- Covers the top of the right driven wheel of a robotic mower and keeps fingers and thrown grass off the tread.
- Datum: wheel axle, 101.5 above the ground; "out" is the distance from the mower's centreline, in mm.
- Tyre: radius 101.5 with lugs, which taper to 101.2 at its edges, from 127 to 173 out.
- The fender is fixed to a floating body, which moves up to 4 aft, 2 forward or sideways and 1.5 down against the wheel. It must never touch the tyre.
- The body's side wall is curved and lies about 106 to 114 out. Screws of 3.5 mm come from inside it at three places: 72 ahead and 26.5 up, 74 ahead and 15.5 down, 48 behind and 36.5 up.
- The wheel is fitted last, from outside.
- Sun, rain and knocks against walls; 40,000 a year.

The tyre and the body's stroke set the radius. I make the arch 108.5 mm outside and about 106 mm inside, and put its centre 1 mm ahead of the axle and 1.5 mm below it. The body moves further aft than forward, so the offset ahead evens out those two gaps: at least 1.4 mm remain at the full stroke aft, forward or down. With down added to aft or forward, 0.5 mm is left, which is the tightest case.

The arch reaches 158 mm out and hides two thirds of the tread. The outer third stays free. The arch has no outer wall, so the wheel goes on from outside. It runs from 24° above level at the rear, over the top, to 30° below level in front.

At the rear, too, the edge stays 158 mm out all the way to the end. A relief cut below about 58° above level, back to about 140 mm out at the end, would leave 33 of the tread's 46 mm open to fingers and grass, instead of 15, just where it runs in under the arch.

ASA suits the sun, and walls of about 2.5 mm suit the mould. Three bosses reach inward and are cut to the body's curved skin, so the fender sits without rocking and shows no screws. A shallow hollow in the inner face runs forward from just behind the top.

The part in CadQuery (millimetres):

```python
"""Right fender, at -x; the mower's nose points to -y. The origin lies on the mower's centreline, 1 mm ahead of the wheel axle and 1.5 mm below it.
SKIRT and FENDER_SCREWS count from the ground under the axle instead."""

import math
import cadquery as cq
from cadquery import Vector


def slope(degrees):
    return math.tan(math.radians(degrees))


WALL = 2.5  # of the fender
COVE = WALL / 2
HEM_Z, SHOULDER_Z = 43, 144
SKIRT = [
    # x, y, lip, inset and z above the lip, below the band, above the band, inset at the shoulder
    (0, -330, 59, 5, 63, 6, 92, 7, 103, 11),
    (24, -329, 59, 5, 63, 6, 92, 7, 103, 11),
    (43, -324, 59, 5, 63, 6, 92, 7, 103, 12),
    (55, -319, 59, 5, 63, 6, 92, 7, 102, 13),
    (65, -314, 59, 5, 63, 5.5, 93, 13, 102, 16),
    (82, -301, 58, 5, 62, 5.5, 93, 12, 102, 15),
    (102, -276, 58, 4, 62, 5, 94, 10, 101, 13),
    (118, -242, 59, 2, 63, 6, 95, 10, 100, 13),
    (127, -204, 58, 2, 64, 8, 97, 11, 101, 14),
    (131, -165, 55, 5, 64, 12, 100, 14, 103, 19),
    (131, -130, 53, 9, 63, 15, 104, 16, 107, 21),
    (130, -98, 52, 13, 63, 17, 110, 18, 113, 21),
    (123, -62, 52, 8, 63, 11, 112, 12, 115, 14),
    (120, -20, 52, 5, 63, 8, 112, 9, 115, 11),
    (120, 25, 52, 5, 63, 8, 108, 9, 112, 11),
    (119, 66, 55, 4, 63, 6, 100, 8, 105, 10),
    (104, 97, 59, 3, 63, 4, 96, 6, 101, 8),
    (58, 103, 59, 2, 63, 2.4, 96, 3, 101, 3.5),
    (0, 104, 59, 2, 63, 2.4, 96, 3, 101, 3.5),
]
FENDER_SCREWS = [(107.2, -72, 128), (111.1, -74, 86), (105.9, 48, 138)]  # x is the seat inside the shell
FENDER_X, FENDER_R, FENDER_ENDS = (117.5, 158), 108.5, (24, 210)
FENDER_AT, RECESS_END = (0, -1, 100), 80
LARGE = (2.8, 7.4)
PIN_DRAFT = 0.65
PILOT, BOSS = range(2)
X_AXIS = (0, 0, 0), (1, 0, 0)


def peg(at, d, x0, x1, draft=1.0):
    """A round boss or hole along x that narrows by its draft from x0 to x1."""
    length = abs(x1 - x0)
    way = Vector(math.copysign(1, x1 - x0), 0, 0)
    cone = cq.Solid.makeCone(d / 2, d / 2 - length * slope(draft), length, Vector(x0, *at), way)
    return cq.Workplane(obj=cone)


def smoothed(points, steps):
    """Points on the closed cubic B-spline of these control points."""
    p = [points[-1], *points, *points[:2]]
    out = []
    for a, b, c, d in zip(p, p[1:], p[2:], p[3:]):
        for t in (k / steps for k in range(steps)):
            out.append((a * (1 - t) ** 3 + b * (3 * t**3 - 6 * t * t + 4) + c * (3 * t + 3 * t * t - 3 * t**3 + 1) + d * t**3) / 6)
    return out


def ring(half):
    """The closed line through a half row that runs from nose to tail; it starts at the tail."""
    return smoothed([*(Vector(-p.x, p.y, p.z) for p in half[:0:-1]), *half[:-1]], 2)


def skirt_lines():
    """The half rows of the skirt: hem, lip, foot of the wall, both edges of the band, shoulder."""
    plan = [Vector(-SKIRT[1][0], SKIRT[1][1]), *(Vector(x, y) for x, y, *_ in SKIRT), Vector(-SKIRT[-2][0], SKIRT[-2][1])]
    columns = []
    for before, here, after, (_, _, lip, *steps, shoulder) in zip(plan, plan[1:], plan[2:], SKIRT):
        inward = Vector(0, 0, 1).cross(after - before).normalized()
        levels = [(0, HEM_Z), (0.6, lip), *zip(steps[::2], steps[1::2]), (shoulder, SHOULDER_Z)]
        columns.append([here + inward * inset + Vector(0, 0, z) for inset, z in levels])
    return [list(line) for line in zip(*columns)]


def body_skin():
    """The body from its hem to its shoulder, which is all that the bosses meet."""
    rails = []
    for row in map(ring, skirt_lines()):
        way = Vector((row[1] - row[-1]).x / 2, 0, 0)
        rail = cq.Edge.makeSpline([*row, row[0]], tangents=[way, way], parameters=list(range(len(row) + 1)), scale=False)
        rails.append(cq.Wire.assembleEdges([rail]))
    return cq.Workplane(obj=cq.Solid.makeLoft(rails, True))


def fender_recess(grow):
    """The hollow in its inner face, which ends in a wall just behind the top."""
    x0, side = FENDER_X[0], 1.2 * grow
    bottom, top = x0 - 0.5, x0 + 3.5 + grow
    r = FENDER_R - 12 + side
    ahead = (
        cq.Workplane("YZ", origin=(bottom, 0, 0))
        .center(0, 75)
        .rect(300 + 2 * side, 150 + 2 * side)
        .extrude(top - bottom, taper=35)
        .rotate(*X_AXIS, RECESS_END)
    )
    return (
        cq.Workplane("XY")
        .polyline([(bottom, 0), (top, 0), (top, r - (top - bottom) * slope(35)), (bottom, r)])
        .close()
        .revolve(360, *X_AXIS)
        .intersect(ahead)
        .faces(">X")
        .edges()
        .fillet(COVE + grow)
    )


def fender():
    """The left fender, about its centre."""
    (x0, x1), r, (start, end) = FENDER_X, FENDER_R, FENDER_ENDS
    outer = [(x1, r + 0.8), (x0 + 6, r), (x0, r - 4.5), (x0, 54)]
    inner = [(x0 + WALL, 54), (x0 + WALL, r - 5.7), (x0 + 6.8, r - 2.6), (x1, r - 1.8)]
    section = cq.Sketch().polygon([*outer, *inner, outer[0]])
    for corner, radius in [(outer[1], 2), (outer[2], 1.5), (inner[1], COVE), (inner[2], COVE)]:
        section = section.vertices(cq.selectors.NearestToPointSelector((*corner, 0))).fillet(radius).reset()
    body = cq.Workplane("XY").placeSketch(section).revolve(end - start, *X_AXIS).rotate(*X_AXIS, start)

    sector = (
        cq.Workplane("XY")
        .polyline([(x0 + 1, 54), (x1, 54), (x1, r), (x0 + 1, r)])
        .close()
        .revolve(end - start, *X_AXIS)
        .rotate(*X_AXIS, start)
    )
    body = body.union(fender_recess(WALL).intersect(sector)).cut(fender_recess(0))

    screws = [(x, (y - FENDER_AT[1], z - FENDER_AT[2]), x0 + (5 if y < 0 else 1.5)) for x, y, z in FENDER_SCREWS]
    skin = body_skin().translate(Vector(*FENDER_AT) * -1)
    for x, at, root in screws:
        body = body.union(peg(at, LARGE[BOSS] + 0.3, root, x, 0.6).cut(skin))
    for x, at, root in screws:
        body = body.cut(peg(at, LARGE[PILOT], x, root + 1.5, PIN_DRAFT))
    return body


result = fender().mirror("YZ")
```
